A 107 g classroom drone stands on four of these, and they soften its falls: 0.184 J each when it drops flat from a desk, with a mean force that should stay near 46 N. Take the lower face of the motor socket as datum. The socket is 11.5 mm across there, with a bore that is 8.6 mm wide just inside its mouth and narrows to 8.4 mm at 8.3 mm depth. The motor's end sits 9.5 mm up the bore. Its two 0.7 mm leads come down the bore and leave sideways through a groove in the socket's lower face. A swinging camera head reaches 9.1 mm below the datum and must clear the floor when the drone stands. The foot has to go in by hand, stay in through flying and landing, and come out for motor changes. Yearly need: 120,000.

Softness is the function, so this is moulded TPE, which also grips a bore without any other fastening.

The leg is 13 mm high, 3.9 mm more than the camera head's swing. It is hollow, with a wall of about 1 mm and a 1.2 mm sole, so it can shorten by several millimetres: 0.184 J over 4 mm is 46 N. It widens from 7.4 mm at the floor to a 10.8 mm shoulder that bears on the socket's face.

The plug above is 6 mm long and ends 3.5 mm short of the motor, which leaves room for the leads to turn. A ring near its top is about 0.24 mm larger in radius than the bore there and does most of the gripping; being soft, it strips from the mould without a slide. A 2.6 mm gap in the plug's side lets both leads out to the groove.

CAD program (CadQuery, mm):

```python
"""Foot."""

from math import radians, tan
import cadquery as cq

SEAM_Z = 13
PLUG_D = 8.6
PLUG_HEIGHT = 6
FOOT = [(3.7, 0), (4.05, 9.2), (5.2, 10.6), (5.4, SEAM_Z)]  # radius, height


def make_foot():
    """A soft stepped peg with a gripping ring; the gap in its plug, toward -x, lets the motor's leads out.
    z = 0 is the floor; the socket's lower face, the brief's datum, lies at SEAM_Z."""
    plug, top = PLUG_D / 2 + 0.09, SEAM_Z + PLUG_HEIGHT
    foot = (
        cq.Workplane("XZ")
        .polyline([(0, 0), *FOOT, (plug, SEAM_Z), (plug - 0.05, top - 2), (plug + 0.1, top - 1.6), (plug - 0.07, top - 0.6), (plug - 0.3, top), (3.35, top), (2.75, 1.2), (0, 1.2)])
        .close()
        .revolve(360, (0, 0, 0), (0, 1, 0))
        .faces("<Z")
        .edges()
        .fillet(0.9)
    )
    wide = 1.3 + (top + 1 - SEAM_Z) * tan(radians(3))
    gap = (
        cq.Workplane("YZ")
        .polyline([(-1.3, SEAM_Z), (1.3, SEAM_Z), (wide, top + 1), (-wide, top + 1)])
        .close()
        .extrude(-6)
    )
    return foot.cut(gap)


result = make_foot()
```
